- Closes the bottom of a ballast drum on a hanging mast, and carries a ring below that limits the mast's sway.
- Wanted: at least 1 kg of ballast from this piece.
- Datum: mast axis.
- Drum wall above: 240 mm outside, 2 mm thick, resting on this piece.
- Pillars above: four, M5 threads, at 45° on a 111.7 mm radius.
- Pillars below: four, 12 mm across and 70 mm long, M5 threads, at 45° on a 74 mm radius, screwed from above.
- A motor, 57 mm square, passes down through the middle.
- Sway stop: up to 180 N sideways, 73 mm below.
- 20 a year, for dry halls.

The motor is longer than the drum, so the floor has to be a ring. I give it a 96 mm hole, which leaves 19.5 mm beside the motor's flats.

It is laser-cut from 4 mm mild steel. The ring weighs 151 cm³ × 7.85 = 1.2 kg, above the ballast asked for. The outside is 240 mm, flush with the drum wall that stands on it.

Eight plain 5.5 mm holes lie on two circles: the outer four pull the floor up against the wall, the inner four hold the sway stop's pillars. Both sets are at 45°, so each inner pillar is only 38 mm from an outer one and the steel between them is short. The sway stop's moment is 180 × 0.073 = 13 N m. The worst sway is straight toward a pillar: that one and its opposite, 148 mm apart, then take it all, about 89 N on each, which 4 mm steel takes without trouble.

CAD program (build123d, mm):

```python
"""Drum floor."""

import math
from build123d import *

UP = (0, 0, 1)
DOWN = (0, 0, -1)
CLEAR = {2: 2.4, 2.5: 2.9, 3: 3.4, 4: 4.5, 5: 5.5, 6: 6.6, 8: 9.0}


def polar(r, angle, z=0.0):
    return r * math.cos(math.radians(angle)), r * math.sin(math.radians(angle)), z


def circle_of(r, count, first=0.0, z=0.0):
    return [polar(r, first + 360 * k / count, z) for k in range(count)]


BAR_D = 12
DRUM_D = 240
DRUM_FLOOR = 4
DRUM_WALL = 2
DRUM_SPACERS = circle_of(DRUM_D / 2 - DRUM_WALL - BAR_D / 2 - 0.3, 4, 45)
COLLAR_SPACERS = circle_of(74, 4, 45)


def toward(way, points):
    """Places at the points, with their z along way."""
    return [Plane(Vector(p), x_dir=(0, 1, 0) if abs(way[0]) > 0.999 else None, z_dir=way).location for p in points]


def rod(way, points, d, length, mode=Mode.ADD):
    with Locations(*toward(way, points)):
        Cylinder(d / 2, length, align=(Align.CENTER, Align.CENTER, Align.MIN), mode=mode)


def drill(way, mouths, d, depth):
    """Holes from mouths on a face that looks along way."""
    rod(tuple(-v for v in way), mouths, d, depth, Mode.SUBTRACT)


with BuildPart() as floor:
    rod(UP, [(0, 0, 0)], DRUM_D, DRUM_FLOOR)
    drill(DOWN, [(0, 0, 0)], 96, DRUM_FLOOR)
    drill(DOWN, DRUM_SPACERS + COLLAR_SPACERS, CLEAR[5], DRUM_FLOOR)

result = floor.part
```
